Closes one end of a camera drum that pans between two fixed cheeks, and carries the drum on that side. Distances are along the pan axis from the drum's centre, in mm.

- Drum mouth: a ledge at 23.5, a 62 diameter recess from there out to 28, and a nominal 60 bore inside, which can still be threaded.
- A fixed hollow trunnion enters on the axis: 10 diameter for a 6800 bearing (19 x 5), then 12 diameter from 23.8 outward.
- The cheek's face stands at 28.7, and nothing may touch it.
- Plugs inside the drum reach 17.6.
- Pan: 270° of travel at 30° a second.
- 5 m of water outside; gas at 0.5 bar inside, 0.7 at most.
- It comes off for repairs. 24 a year.

With only 0.7 mm to the cheek, no screw head can stand on this lid. So it screws in as a whole, by an M60 x 0.75 thread, until it seats on the ledge. Two blind 4 mm holes take a pin spanner. At 0.7 bar the gas pushes with 0.07 x 3019 = 211 N, which is little for that thread.

It is turned from 6061, so that thread, bearing seat and seal bores share one axis. It reaches from 18.5 to 28 mm and clears the plugs by 0.9 mm.

The bearing stands on a shoulder in a 19.02 mm seat, and retaining compound holds it the other way.

Two O-rings of 1.5 mm seal it. The outer one doesn't move and is squeezed by 23 percent. The one on the trunnion slides, so its groove is deeper and squeezes it by 13 percent, for less drag.

The part in CadQuery (millimetres):

```python
"""Drum lid. ."""

from math import radians, tan
import cadquery as cq

FIT = 0.04  # off the shaft of a sliding fit
BOND = 0.02  # onto a bearing's seat, for retaining compound
GROOVE = {1.5: (2, 1.15), 2: (2.65, 1.5)}  # width and depth for an O-ring's cord
RUNNING_DEPTH = 1.3  # for a 1.5 cord on what turns: 13% squeeze
BAND = 28
DRUM_BEARING = 18.5
LID_THREAD = 60
LID_D = 62
LID_SEAT = 23.5


def turn(*points):
    """Revolves a half section of (diameter, z) points about z."""
    return cq.Workplane("XZ").polyline([(d / 2, z) for d, z in points]).close().revolve(360, (0, 0), (0, 1))


def ring_groove(d, z, cord, inside=False, running=False):
    """A groove for an O-ring that seals on diameter d, in the shaft or inside the bore."""
    width, depth = GROOVE[cord][0], RUNNING_DEPTH if running else GROOVE[cord][1]
    root, mouth = (d + 2 * depth, d - 1) if inside else (d - 2 * depth, d + 1)
    return turn((root, z - width / 2), (mouth, z - width / 2), (mouth, z + width / 2), (root, z + width / 2))


def trunnion_seat():
    """The 6800 bearing's seat and the seal's groove in the drum's lid."""
    shoulder = DRUM_BEARING + 5
    seat = turn((0, DRUM_BEARING), (19.6, DRUM_BEARING), (19 + BOND, DRUM_BEARING + 0.3), (19 + BOND, shoulder), (15, shoulder), (15, shoulder + 0.4),
                (12.2, shoulder + 0.4), (12.2, BAND - 0.3), (12.8, BAND), (0, BAND))
    return seat.union(ring_groove(12, BAND - 2.1, 1.5, inside=True, running=True))


lid = (
    turn((0, DRUM_BEARING), (LID_THREAD - 1, DRUM_BEARING), (LID_THREAD, DRUM_BEARING + 0.5), (LID_THREAD, LID_SEAT - 1.3),
         (LID_THREAD - 1.2, LID_SEAT - 1.3), (LID_THREAD - 1.2, LID_SEAT), (LID_D - FIT, LID_SEAT), (LID_D - FIT, BAND), (0, BAND))
    .cut(ring_groove(LID_D, BAND - 2.3, 1.5))
    .cut(trunnion_seat())
)

# two blind holes with a drill's point
drill = turn((0, 0), (4, 0), (4, -3), (0, -3 - 2 * tan(radians(20))))
for x in (22, -22):
    lid = lid.cut(drill.translate((x, 0, BAND)))

result = lid
```
